Wires cross a robot joint through the middle of a motor shaft that spins at about 3,200 rpm, and this part keeps them off it. It turns with the joint's output flange. From that flange's outer web face, the 30 mm bore that holds it is 10 mm deep. The motor shaft, bored 35 mm, surrounds it from 11 to 159 mm. A ball bearing in the shaft's end, with a 30 mm bore, steadies it from 159 to 163 mm and must not be loaded endways. An encoder ring with a 29 mm bore sits from 167 to 172 mm and must not slip. Nine loose wires, 12 mm across as a bundle, twist inside by half a turn each way. Each year takes 600.

The tube carries almost no load, but both ends must run true. Drawn 6061-T6 tube of 32 × 26 mm already has the right middle, so only the ends are turned.

The first 10 mm are 30.04 mm across and press into the flange up to the 32 mm shoulder, which sets the depth. The middle clears the spinning shaft by 1.5 mm all round. At the far end a 29.96 mm journal, +0/−0.01, slides in the bearing, so that heat and tolerances can't load it endways. The journal is 11 mm long for a 4 mm bearing, which leaves room for that float. At 29.99 mm it would slide only while cool: the aluminium journal outgrows the steel ring by 0.01 mm when 29 K warmer, which would be all the play there is, and the ring's bore may itself be 0.01 mm under size. At 29.96 mm at least 0.03 mm is left in the smallest ring, and 60 K takes 0.02 mm of it, so the journal still slides. In the largest ring the play is 0.05 mm, which lets this end stand 0.025 mm off centre at most.

The last 5 mm step down to 28.97 mm. The encoder ring slips on against the step and is bonded. The 26 mm bore gives the 12 mm bundle room to twist, and its ends are bevelled where wires rub.

The part in CadQuery (millimetres):

```python
"""Large wire tube."""

import cadquery as cq

PRESS = 0.04  # on the diameter of a pressed or clamped tube
RING_PLAY = 0.03  # off the diameter of a seat for a bonded encoder ring
FLOAT_PLAY = 0.04  # off the diameter of an aluminium journal that slides in a steel bearing ring, also when 60 K warmer; turned +0/-0.01
LEAD_IN = 0.5

# hat-type strain wave gear with its crossed roller bearing
spline_face = 7
gear_face = 16
ring_width = 26
flex_flange = 6
casing_flange = 6
# hollow shaft, its bearings and the wire tube
tube_bearing_bore = 30
tube_bearing_width = 4
tube_bore = 26
# frameless motor, brake and electronics
stack = 32
winding = 9
rear_flange = 12
brake_height = 26

flex_face = gear_face + ring_width
casing_face = flex_face + flex_flange
floor = casing_face + casing_flange + 3
core_from = floor + 3 + winding
core_to = core_from + stack
casing_end = core_to + winding + 7
brake_face = casing_end + rear_flange
brake_top = brake_face + brake_height
shaft_end = brake_top + 7
tube_end = shaft_end + 9

WEB_FACE = -1  # floor of the recess in an output flange


def make_wire_tube():
    """Pressed into the output flange up to its shoulder; its far end floats in a ball bearing.
    z = 0 is the drum's output face; the flange's outer web face, from which the brief measures, is at z = -1."""
    seat, stock = tube_bearing_bore + PRESS, tube_bearing_bore + 2
    journal, bonded = tube_bearing_bore - FLOAT_PLAY, tube_bearing_bore - 1 - RING_PLAY
    shoulder, neck, step = spline_face + 2, shaft_end - tube_bearing_width - 3, tube_end - 5
    return (
        cq.Workplane("XZ")
        .polyline([
            (tube_bore / 2, WEB_FACE),
            (seat / 2, WEB_FACE),
            (seat / 2, shoulder),
            (stock / 2, shoulder),
            (stock / 2, neck),
            (journal / 2, neck),
            (journal / 2, step - 0.2),
            (journal / 2 - 0.2, step),
            (bonded / 2, step),
            (bonded / 2, tube_end),
            (tube_bore / 2, tube_end),
        ])
        .close()
        .revolve(360, (0, 0, 0), (0, 1, 0))
        .faces("<Z").edges().chamfer(LEAD_IN)
        .faces(">Z").edges().chamfer(0.3)
    )


result = make_wire_tube()
```
